- Fairs the rear of a propeller's hub and turns with it at 2,950 rpm in sea water.
- Datum: the hub's rear shoulder, aft positive. The hub is 40 mm in diameter there.
- Hub's boss: a groove 30.4 mm in diameter and 2 mm wide, holding an O-ring of 1.5 mm cord; then an M32 × 1 thread to 7 mm; then 29.2 mm diameter to 11.5 mm.
- A fixed retainer, 16 mm in diameter, comes out along the axis and ends at 24 mm. It doesn't turn and must stay clear.
- Thrust and bearing loads pass elsewhere.
- It must not unscrew when the propeller starts, stops or reverses, even after years of use.
- Removed by hand for bearing service.
- 120 a year.

With no load to carry, the cap can be black acetal, turned from rod. It doesn't corrode beside a metal hub, and it is gentle on the thread.

Acetal creeps, so a tightened thread alone would work loose. The cap's mouth, 32.9 mm across, therefore squeezes the O-ring from 1.5 to 1.25 mm, or 17%. Its friction holds the cap in both directions, whatever is left of the thread's preload. A chamfer leads the mouth over the ring.

The M32 × 1 thread is 5 mm long, with a relief behind it for the tool to run out. Outside, one arc of 22.5 mm radius starts in line with the hub's 40 mm cylinder and closes to 22 mm at the rear, 18 mm back. The wall is about 1.6 mm at its thinnest. The 17 mm hole leaves 0.5 mm all round the fixed retainer.

The model, in build123d:

```python
"""Hub cap. Z is the hub's axis and points aft; the hub's rear shoulder, the brief's datum, is at z = 443."""

from build123d import *

GLAND = {1.5: (1.25, 2), 2: (1.5, 2.7), 2.5: (2, 3.4)}  # O-ring cord: depth and width of its groove
SMALL_CORD = 1.5
HUB_R = 20
HUB_END = 443
HUB_THREAD = 32
HUB_THREAD_END = 450
RELIEF_W = 2
BOSS_R = 14.6
BOSS_END = 454.5
HUB_CAP_END, HUB_CAP_END_R, HUB_CAP_ARC = 461, 11, 22.5
RETAINER_R = 8
HUB_RELIEF = (HUB_THREAD / 2 - 0.8, HUB_END + RELIEF_W / 2, RELIEF_W)
HUB_CAP_OUT = [(HUB_R, HUB_END), (HUB_CAP_END_R, HUB_CAP_END, HUB_CAP_ARC)]
HUB_CAP_MOUTH_R = HUB_RELIEF[0] + GLAND[SMALL_CORD][0]  # it grips an O-ring in the relief of the hub's thread, whose friction locks the cap both ways
HUB_CAP_IN = [(HUB_CAP_MOUTH_R + 0.35, HUB_END), (HUB_CAP_MOUTH_R, HUB_END + 0.6), (HUB_CAP_MOUTH_R, HUB_END + RELIEF_W), (HUB_THREAD / 2, HUB_END + RELIEF_W),
              (HUB_THREAD / 2, HUB_THREAD_END + RELIEF_W), (BOSS_R + 0.2, HUB_THREAD_END + RELIEF_W),
              (BOSS_R + 0.2, BOSS_END + 0.2), (RETAINER_R + 0.5, BOSS_END + 0.2), (RETAINER_R + 0.5, HUB_CAP_END)]
HUB_CAP_RELIEF = (HUB_THREAD / 2 + 0.2, HUB_THREAD_END + RELIEF_W / 2, RELIEF_W)


def section(outside, inside=(), plane=Plane.XZ):
    """The half section between two profiles; without an inside it reaches the axis."""
    inside = list(inside) or [(0, outside[0][1]), (0, outside[-1][1])]
    loop = [*outside, *inside[::-1], outside[0]]
    with BuildSketch(plane) as sketch:
        with BuildLine():
            for a, b in zip(loop, loop[1:]):
                if len(b) > 2:
                    RadiusArc(a[:2], b[:2], -b[2])
                elif a[:2] != b:
                    Line(a[:2], b)
        make_face()
    return sketch.sketch


def band(r0, r1, z0, z1):
    return section([(r1, z0), (r1, z1)], [(r0, z0), (r0, z1)])


def cut_grooves(grooves, toward):
    for r, z, width in grooves:
        revolve(band(*sorted((r, toward)), z - width / 2, z + width / 2), Axis.Z, mode=Mode.SUBTRACT)


with BuildPart() as part:
    revolve(section(HUB_CAP_OUT, HUB_CAP_IN), Axis.Z)
    cut_grooves([HUB_CAP_RELIEF], 0)

result = part.part
```
